Behind a robot's elbow, a light cover closes the room with the motor and belt of the next joint. Its joint with the housing has to keep out dust and oil mist, and the cover is taken off whenever that motor is serviced.

Seen from behind, with the elbow's axis at height 0:

- Housing face: 100 mm wide, from 50 below to 73 above the axis. Its top and bottom edges fall in by 1 mm toward the sides, and its corners are rounded by about 6 mm.
- The face is a machined rim at least 7 mm wide.
- Four M3 screws, 39 mm to each side, at heights 58 and −39, in bosses 13 mm across.
- The cover stands 1.0 mm off the rim when tight. Its edge follows the housing's outline and is 2.5 mm thick, and its screw holes are 3.4 mm.
- Needed: 300 a year.

The cover is light and has only four screws, so the seal must close with little force. Nitrile sheet of 1.2 mm, squeezed to 1.0, does that and stands oil mist. It is cut flat in one piece.

The outline is a plain rectangle, 100 mm wide, from 49 below the axis to 71.4 above. Those heights allow for the housing's edges falling in toward the sides, so the rubber doesn't show at the corners. The corners have a 9 mm radius, inside the housing's own rounding.

The band is 8 mm wide. The screws lie 11 mm in from the sides, just beyond it, so each has an eye 8 mm across with a 3.4 mm hole. The eye overlaps the band by at least 1 mm, which makes a neck 5 mm wide or more. That is enough to keep the eyes in place while the cover is fitted.

Away from the screws, the cover's thin edge presses only on the outer part of the band. That keeps the force low, but the seal is just 1.5 mm wide at the middle of the bottom and 1.15 mm at the lower corners. If cover and gasket shift apart by the 0.2 mm of play that each has on its screws, 0.75 mm is left there.

CAD program (build123d, mm):

```python
"""Elbow gasket."""

import math
from build123d import *

GASKET = 1
GASKET_SHEET = 1.2  # squeezed to GASKET
CLEAR = {3: 3.4, 4: 4.5, 5: 5.5, 6: 6.6, 8: 9, 10: 11}
ELBOW = ((0, 0, 88), (-110, 80, 8), (-110, 14.5, 8), (-45, -42, 8), (69, -42, 8))
ELBOW_HALF = 50
ELBOW_BACK = 49
ELBOW_COVER_BOLTS = ((-39, 58), (39, 58), (-39, -39), (39, -39))


def contour(circles, inset=0):
    """Lines and tangent arcs round circles (x, y, radius), anticlockwise; a negative radius is a hollow."""
    rounds = [(Vector(x, y), r - inset) for x, y, r in circles]
    pairs = list(zip(rounds, rounds[1:] + rounds[:1]))
    normals = [(b - a).normalized().rotate(Axis.Z, -math.degrees(math.acos((ra - rb) / (b - a).length))) for (a, ra), (b, rb) in pairs]
    with BuildSketch() as outline:
        with BuildLine():
            for ((a, ra), (b, rb)), n, following in zip(pairs, normals, normals[1:] + normals[:1]):
                Line(a + n * ra, b + n * rb)
                TangentArc(b + n * rb, b + following * rb, tangent=(-n.Y, n.X))
        make_face()
    return outline.sketch


def box_outline(x0, x1, z0, z1, r):
    return (x0 + r, z0 + r, r), (x1 - r, z0 + r, r), (x1 - r, z1 - r, r), (x0 + r, z1 - r, r)


def rim_gasket(circles, inset, width, bolts, m):
    with BuildPart() as gasket:
        with BuildSketch():
            add(contour(circles, inset))
            add(contour(circles, inset + width), mode=Mode.SUBTRACT)
            with Locations(*bolts):
                Circle(m + 1)
                Circle(CLEAR[m] / 2, mode=Mode.SUBTRACT)
        extrude(amount=GASKET_SHEET)
    return gasket.part


top = math.sqrt(ELBOW[0][2] ** 2 - (ELBOW_BACK + GASKET) ** 2) - 1
outline = box_outline(-ELBOW_HALF, ELBOW_HALF, 1 - ELBOW_HALF, top, 9)

result = rim_gasket(outline, 0, 8, ELBOW_COVER_BOLTS, 3)
```
